This block carries a guide roller at either end of an upright lift plate on a hoisted carriage. The plate's end face is 25 x 120 mm, with two M12 threaded holes 42 mm either side of its middle. The roller is 80 mm across and turns on an M24 stud with 24 mm of thread. Its axis lies on the plate's centre line, square to the broad face, 95 mm beyond the end.

The rails push the roller sideways, along the 120 mm width, with up to 6 kN. A lug with a small side roller joins the same face 25 mm beyond the end, and fitters must be able to shift the whole about 1 mm along the big roller's axis to set the carriage's side play. At the top of the travel the block, not the roller, has to meet a rubber buffer with 5 kN. The buffer is 40 mm across and 20 mm high, and is centred over the broad face that the roller stands on. At the bottom of the travel there is 165 mm between the plate's end and the column's base plate. Make 80 a year.

I continue the lift plate's section: 25 x 120 mm flat bar in S235, sawn to 140 mm. The 25 mm thickness holds the whole thread of the M24 stud. The tyre ends 95 + 40 = 135 mm out, 5 mm short of the bar's end. A plain end would strike the buffer first, but that isn't enough: it covers only half of the buffer, and about 1 kN squeezes that half by 5 mm, so well before 5 kN the tyre would press into the other half. So a strike plate, 45 mm of 40 x 10 mm flat bar in S235, is welded across the middle of the end and reaches 20 mm out over the roller. It covers the whole buffer, and the tyre stays 15 mm below its face. Half of the 5 kN bears on the overhang, about 8.5 mm out: that is 21 N·m, or 32 N/mm² in the plate, where S235 yields at 235. The plate's 4 mm fillet welds end 6 mm short of the screws' washers. I ask the column's designer to set the upper buffer 10 mm higher, as the carriage would otherwise lose that much travel. The lower blocks get the plate too, so that one part fits both ends. At the bottom of the travel it stops 165 - 150 = 15 mm above the base plate, and so do the screws' heads and washers, which are also 10 mm high.

Two 15 mm holes run the full length of the block for long M12 screws. They leave 1.5 mm all round, which is the side adjustment, and still 5 mm of wall to each broad face. Friction then has to hold the setting. Each M12 clamps with about 35 kN, and at a friction of 0.2 that is 2 × 7 = 14 kN of grip against the 6 kN side load. The load also acts 36.5 mm off the screws' line: the twist of 219 N·m puts 2.6 kN on each screw, square to its 3 kN share, which makes 4 kN. And it acts 95 mm beyond the joint: the tilt of 570 N·m takes 6.8 kN of pressure from one screw's side, where 5.6 kN of grip remain. So the setting holds, with a margin of 1.4, but only on bare steel. Block and lift plate are powder coated, and the screws stretch only about 0.3 mm: if 0.07 mm of coat squeezes away, each clamps with 27 kN and the margin is gone. Both faces of the joint and the washers' seats must therefore be masked before coating. Between the stud's thread and each screw hole 22.5 mm of steel remain. Holes are drilled and tapped in a jig.

CAD program (FreeCAD, mm):

```python
"""Roller block."""

import FreeCAD as App
import Part
from FreeCAD import Vector

WIDE = {6: 8, 8: 10.5, 12: 15}  # wide holes by screw size; here the M12 one gives the side adjustment
ROLLER_80 = dict(thread=24)
LIFT_PLATE = dict(thick=25, wide=120)
ROLLER_BLOCK = dict(high=140, load=95, screws=84)
STRIKE_PLATE = dict(reach=20, wide=40, thick=10)  # welded on; it meets the whole buffer, and reaches out over the roller on the +X face


def grid(du, dv, u=0, v=0):
    """Four points about (u, v); two if a spacing is nought."""
    return sorted({(u + i * du / 2, v + k * dv / 2) for i in (-1, 1) for k in (-1, 1)})


def drill(shape, normal, d, points, depth):
    """Holes in the open part, reaching depth to both sides of the plane."""
    return shape.cut([Part.makeCylinder(d / 2, 2 * depth, point - normal * depth, normal) for point in points])


def block(x0, x1, y0, y1, z0, z1):
    return Part.makeBox(x1 - x0, y1 - y0, z1 - z0, Vector(x0, y0, z0))


ROLLER_BLOCK_SCREWS = grid(0, ROLLER_BLOCK["screws"])

p = LIFT_PLATE
carrier = block(-p["thick"] / 2, p["thick"] / 2, -p["wide"] / 2, p["wide"] / 2, 0, ROLLER_BLOCK["high"])
carrier = carrier.fuse(
    block(-p["thick"] / 2, p["thick"] / 2 + STRIKE_PLATE["reach"], -STRIKE_PLATE["wide"] / 2, STRIKE_PLATE["wide"] / 2,
          ROLLER_BLOCK["high"], ROLLER_BLOCK["high"] + STRIKE_PLATE["thick"])).removeSplitter()
carrier = drill(carrier, Vector(1, 0, 0), ROLLER_80["thread"], [Vector(0, 0, ROLLER_BLOCK["load"])], p["thick"])
carrier = drill(carrier, Vector(0, 0, 1), WIDE[12], [Vector(x, y, 0) for x, y in ROLLER_BLOCK_SCREWS],
                ROLLER_BLOCK["high"])

result = carrier
Part.show(result)
```
